Front panel of a small control box on a beach machine. One is needed a year.

- Box: 120 x 54 mm outside, four 2.9 mm screws on 111 x 45, with 7 mm square bosses beneath. Datum: panel centre, outer face.
- Display: board 80 x 36, holes 75 x 31 for 2.2 mm screws; its bezel is 71.3 x 24.3 and stands 7.6 mm off the board.
- Rocker switch: snaps into a 13 x 19.4 mm cut-out; rim 15 x 21.
- Rotary encoder with push: body 12 x 13.2 mm, bush M7 x 5 long, nut 2 mm thick. It is turned and pressed by hand.
- The display's lead, 3 mm thick, leaves through a 5 mm wide notch in the box's left wall, at y 8. The notch is open at the top, and the lead lies 16 mm down.
- Blown sand, sun.

The display takes most of the width, so it sits 12 mm left of centre, and the switch and encoder share the strip on its right, one above the other.

The panel is 2.4 mm of PETG, printed face down, which gives a flat front and lets the posts grow upward. Four posts, 5.2 mm long, hold the display's board 7.6 mm behind the face, so its bezel comes flush in a window with 0.3 mm of clearance all round. Fine blown sand passes that gap, so a clear self-adhesive outdoor film, 80 x 33 mm, closes the window. It is stuck on once the display is screwed in, and laps 4 mm onto the panel on every side.

The encoder's bush alone would let the body twist when the knob is turned. A recess of its outline, 0.6 mm deep, stops that. The remaining 1.8 mm and the nut use 3.8 of the bush's 5 mm.

A tongue on the left edge, 4.5 mm wide, reaches into the box's notch, to 13.5 mm below the face. It closes most of the opening above the lead against sand, and the lead can still be laid in from the top. About 1 mm stays open round the lead, so the lead gets a turn of 2 mm foam tape where it passes the wall; notch and tongue squeeze it to about half. The tongue itself has 0.25 mm of clearance on each side, which fine sand passes too. A strip of outdoor tape, 15 mm wide, goes over it on the outside of the wall, from the panel's edge down to the lead, once the panel is screwed down. The film, the foam tape and this strip are fitted at assembly; the model below is the printed panel alone.

The part in CadQuery (millimetres):

```python
"""Display lid."""

import cadquery as cq

CLEAR = {2.2: 2.6, 2.9: 3.4, 3: 3.4, 5: 5.5, 8: 8.2}
PILOT = {2.2: 1.7, 2.9: 2.3}
PILOT_DEPTH = {2.2: 6, 2.9: 8.5}
CASE_L = 120
CASE_W = 54
CASE_WALL = 2.5
LID_T = 2.4
LID_SCREWS = (111, 45)
LCD_POST_D = 5.5
LCD_X = -12
LCD_HOLES = (75, 31)
LCD_BEZEL = (71.3, 24.3, 7.6)
ROCKER_AT = (42, -12.5)
ROCKER_CUT = (13, 19.4)
DIAL_AT, DIAL_BODY, DIAL_WALL = (42, 13), (12, 13.2, 6.5), 1.8  # EC11 rotary encoder
DIAL_BUSH_D = 7
DISPLAY_HOLE = (8, -16)
DISPLAY_NOTCH = 5

LCD_POSTS = (
    cq.Workplane("XY", origin=(LCD_X, 0, -LCD_BEZEL[2]))
    .rect(*LCD_HOLES, forConstruction=True)
    .vertices()
)  # on the lid

lid = (
    cq.Workplane("XY")
    .rect(CASE_L, CASE_W)
    .moveTo(LCD_X, 0)  # 1602 display; a clear film, 80 x 33, goes over it against sand
    .rect(LCD_BEZEL[0] + 0.6, LCD_BEZEL[1] + 0.6)
    .moveTo(*ROCKER_AT)  # 21 x 15 rocker switch
    .rect(*ROCKER_CUT)
    .moveTo(*DIAL_AT)
    .circle(DIAL_BUSH_D / 2 + 0.2)
    .rarray(*LID_SCREWS, 2, 2)
    .circle(CLEAR[2.9] / 2)
    .extrude(-LID_T)
)

# a recess keeps the EC11 encoder from turning
recess = (
    cq.Workplane("XY", origin=(*DIAL_AT, -DIAL_WALL))
    .rect(DIAL_BODY[0] + 0.4, DIAL_BODY[1] + 0.4)
    .extrude(-LID_T)
)
lid = lid.cut(recess)

# a tongue shuts most of the case's notch above the display's lead
tongue = (
    cq.Workplane("XY", origin=(-CASE_L / 2 + CASE_WALL / 2, DISPLAY_HOLE[0], 0))
    .rect(CASE_WALL, DISPLAY_NOTCH - 0.5)
    .extrude(DISPLAY_HOLE[1] + DISPLAY_NOTCH / 2)
)
lid = lid.union(tongue)

lid = lid.union(LCD_POSTS.circle(LCD_POST_D / 2).extrude(LCD_BEZEL[2] - LID_T))
pilots = (
    cq.Workplane("XY", origin=(LCD_X, 0, -LCD_BEZEL[2]))
    .rect(*LCD_HOLES, forConstruction=True)
    .vertices()
    .circle(PILOT[2.2] / 2)
    .extrude(PILOT_DEPTH[2.2])
)
lid = lid.cut(pilots)

result = lid
```
